On a sensing glove, a rotary potentiometer reads how far the wearer's thumb swings. I need the part that holds it out beside the hand, 50 a year.

The glove's back plate offers two arms with flat ends in one plane, each with a pilot for a 2.5 mm screw. The front pilot is the datum: x toward the little finger, y toward the palm, z toward the fingertips. The rear pilot is at (0, -12, -69).

The potentiometer's mounting face belongs at (-33.6, -36.3, -54.5). Its shaft points away from the hand, along (-0.96, -0.25, -0.10). It has an M7 bush 7 mm long with a nut, and a locating tab 7.8 mm from the shaft. Its body, 16.5 mm across, lies on the hand's side.

The thumb's sensing unit hangs on the shaft. Expect only handling loads and a spring's 25 N mm.

Two flat arm ends 70 mm apart suggest a straight rail across them. It is 4.5 mm wide and 4 mm thick, and widens to 7.2 mm round each screw hole. The rail also ties the two arms together.

The potentiometer stands some 34 mm out from that plane and at an angle. A thicker block on the rail carries a slanting arm, 8 mm in diameter at both ends, which leads to a panel set square to the shaft. The panel is 2 mm thick, so the 7 mm bush has ample thread left for its nut. It has a 7.3 mm hole for the bush and a 3 mm hole for the tab, which keeps the body from turning with the thumb.

I print it in PETG, with the rail's flat side down and support under the arm and panel. The rail's layers then lie along its length, and the loads are light enough for the rest.

The part in FreeCAD (millimetres):

```python
"""Thumb rail. Bridges the two arms of the plate, and carries the thumb's large potentiometer on a bracket.
The axes point as in the brief, but the origin is the glove's: the front pilot's mouth is at (-11, 66, -7)."""

import math
import FreeCAD as App
import Part
from FreeCAD import Vector

LARGE_CLEAR = 2.7
RAIL_X = -11
RAIL_ENDS = [(66, -7), (54, -76)]
RAIL_W, RAIL_T, RAIL_BLOCK = 4.5, 4, (19, 10, 6)
THUMB_POT_AT, THUMB_POT_TURN = (-59, 26, -63), (-28, -12, -80)  # top of the thumb potentiometer's shaft
RAIL_KNEE = (-13.5, 3)
SWING_POT_TAB = 7.8
SWING_POT_BUSH = 7
SWING_POT_L = 15
PANEL_T = 2


def frame(origin, z_dir, x_dir):
    return App.Placement(origin, App.Rotation(x_dir, z_dir.cross(x_dir), z_dir, "ZXY"))


def placed(shape, place):
    return shape.transformed(place.toMatrix())


def webbed(start, end):
    """A face around two circles (x, y, radius), joined along their tangents."""
    (x0, y0, r0), (x1, y1, r1) = start, end
    heading, spread = math.atan2(y1 - y0, x1 - x0), math.acos((r0 - r1) / math.hypot(x1 - x0, y1 - y0))

    def rim(circle, angle):
        x, y, r = circle
        return Vector(x + r * math.cos(heading + angle), y + r * math.sin(heading + angle), 0)

    a, b, c, d = rim(start, -spread), rim(end, -spread), rim(end, spread), rim(start, spread)
    return Part.Face(Part.Wire([
        Part.LineSegment(a, b).toShape(),
        Part.Arc(b, rim(end, 0), c).toShape(),
        Part.LineSegment(c, d).toShape(),
        Part.Arc(d, rim(start, math.pi), a).toShape(),
    ]))


X = Vector(1, 0, 0)
Y = Vector(0, 1, 0)
Z = Vector(0, 0, 1)
BACK, LEFT = Vector(0, -1, 0), Vector(-1, 0, 0)
turn_x, turn_y, turn_z = THUMB_POT_TURN
THUMB_POT = App.Placement(Vector(*THUMB_POT_AT), App.Rotation(X, turn_x) * App.Rotation(Y, turn_y) * App.Rotation(Z, turn_z))
SWING_POT_SEAT = frame(Vector(0, SWING_POT_L, 0), BACK, X)  # in the thumb potentiometer's frame
seat = THUMB_POT * SWING_POT_SEAT

foot = Vector(RAIL_X - RAIL_T / 2, *[(front + 2 * rear) / 3 for front, rear in zip(*RAIL_ENDS)])

bar = webbed(*[(*end, RAIL_W / 2) for end in RAIL_ENDS]).extrude(Vector(0, 0, RAIL_T))
bar = placed(bar, frame(Vector(RAIL_X - RAIL_T, 0, 0), X, Y))
eyes = [Part.makeCylinder(3.6, RAIL_T, Vector(RAIL_X, *end), LEFT) for end in RAIL_ENDS]

panel = webbed((0, 0, SWING_POT_TAB + 2.7), (*RAIL_KNEE, 5)).extrude(Vector(0, 0, PANEL_T))
panel = placed(panel, seat)

knee = THUMB_POT * frame(Vector(RAIL_KNEE[0], SWING_POT_L - 1, RAIL_KNEE[1]), Y, X)
sections = [Part.Wire([placed(Part.makeCircle(4), place)]) for place in (knee, frame(foot, X, Y))]
bracket = Part.makeLoft(sections, True, False)

length, width, thick = RAIL_BLOCK  # the block that the bracket stands on
block = Part.makeBox(thick - 0.5, width, length, Vector(-thick + RAIL_T / 2, -width / 2, -6))
block = placed(block, frame(foot, Vector(0, *RAIL_ENDS[0]) - Vector(0, *RAIL_ENDS[1]), X))

rail = bar.multiFuse([*eyes, panel, bracket, block]).removeSplitter()

rail = rail.cut(placed(Part.makeCylinder((SWING_POT_BUSH + 0.3) / 2, PANEL_T), seat))
rail = rail.cut(placed(Part.makeCylinder(3 / 2, PANEL_T, Vector(SWING_POT_TAB, 0, 0)), seat))  # for its locating tab
for end in RAIL_ENDS:
    rail = rail.cut(Part.makeCylinder(LARGE_CLEAR / 2, RAIL_T, Vector(RAIL_X, *end), LEFT))

result = rail.removeSplitter()
Part.show(result)
```
